- Holds the upper or lower edge of a fixed window against the inside of a hood's front wall.
- The wall is 1.5 mm stainless sheet with an opening 381 wide and 340 high. From the window's centre, its holes for M4 x 12 screws lie 186 above and below, at 0, ±93 and ±186 across. The screws come from outside.
- The glass is 395 x 354 x 6.5 and weighs 2.3 kg. A foam gasket lies on each face, 3 thick when free, and should be squeezed to 2.
- Upright bars beside the opening are 25 wide and end level with its upper and lower edges. This part covers the corners above or below them.
- It sits in filtered air outside the covered spray chamber, with some vapour of dilute ammonia and isopropanol at 18 to 40 °C.
- Quantity: 50 a year.

The glass has to be clamped evenly without touching anything hard. I mill a rebate 10.5 deep into a 25 x 25 bar: 2 of gasket, 6.5 of glass and 2 of gasket. When the bar is screwed down to the wall, both gaskets are at their proper squeeze, whatever the torque on the screws.

The rebate is 8 wide. The glass laps the opening by 7, which leaves 1 mm at its edge. It runs straight through both ends, so one pass cuts it. The bar is 431 long, 381 + 2 x 25, and so covers the corners over the upright bars.

Five M4 threads take the screws from outside. They are 14 deep; a 12 mm screw through 1.5 of sheet engages 10.5, a generous length because the thread is in plastic.

Polypropylene stands the vapours and mills easily. It does burn, which I accept here because it sits outside the spray chamber.

CAD program (CadQuery, mm):

```python
"""Window rail."""

import math
import cadquery as cq

PITCH = {3: 0.5, 4: 0.7, 5: 0.8, 6: 1, 8: 1.25, 10: 1.5, 12: 1.75, 16: 2}  # ISO 261, coarse
TAP_RUN_OUT = 2.5
DRILL_POINT = 140
FOAM_BED = 2
WINDOW_W = 381
WINDOW_PITCH, WINDOW_MARGIN = (93, 82), 16
WINDOW_BAR = 25
GLASS_LAP = 7
GLASS_PLY = 3
GLASS_WIRE = 0.5
GLASS_T = 2 * GLASS_PLY + GLASS_WIRE
REBATE, WINDOW_THREAD = (GLASS_LAP + 1, GLASS_T + 2 * FOAM_BED), 14  # a gasket lies on each face


def tap(size, depth):
    """Blind thread down from z = 0, with the run-out and the point of the tapping drill."""
    pitch = PITCH[size]
    core, floor = (size - pitch) / 2, depth + TAP_RUN_OUT * pitch
    tip = floor + core / math.tan(math.radians(DRILL_POINT / 2))
    return (
        cq.Workplane("XZ")
        .polyline([(0, 0), (size / 2, 0), (size / 2, -depth), (core, -depth), (core, -floor), (0, -tip)])
        .close()
        .revolve(360, (0, 0, 0), (0, 1, 0))
    )


def window_bar(length, pitch):
    """Lies along x with the opening's edge on y = 0; the rebate holds the glass between its gaskets."""
    lap, depth = REBATE
    body = (
        cq.Workplane("YZ")
        .polyline([(0, -WINDOW_BAR), (WINDOW_BAR, -WINDOW_BAR), (WINDOW_BAR, 0), (lap, 0), (lap, -depth), (0, -depth)])
        .close()
        .extrude(length / 2, both=True)
    )
    thread = tap(4, WINDOW_THREAD)
    for k in range(-2, 3):
        body = body.cut(thread.translate((k * pitch, WINDOW_MARGIN, 0)))
    return body


result = window_bar(WINDOW_W + 2 * WINDOW_BAR, WINDOW_PITCH[0])
```
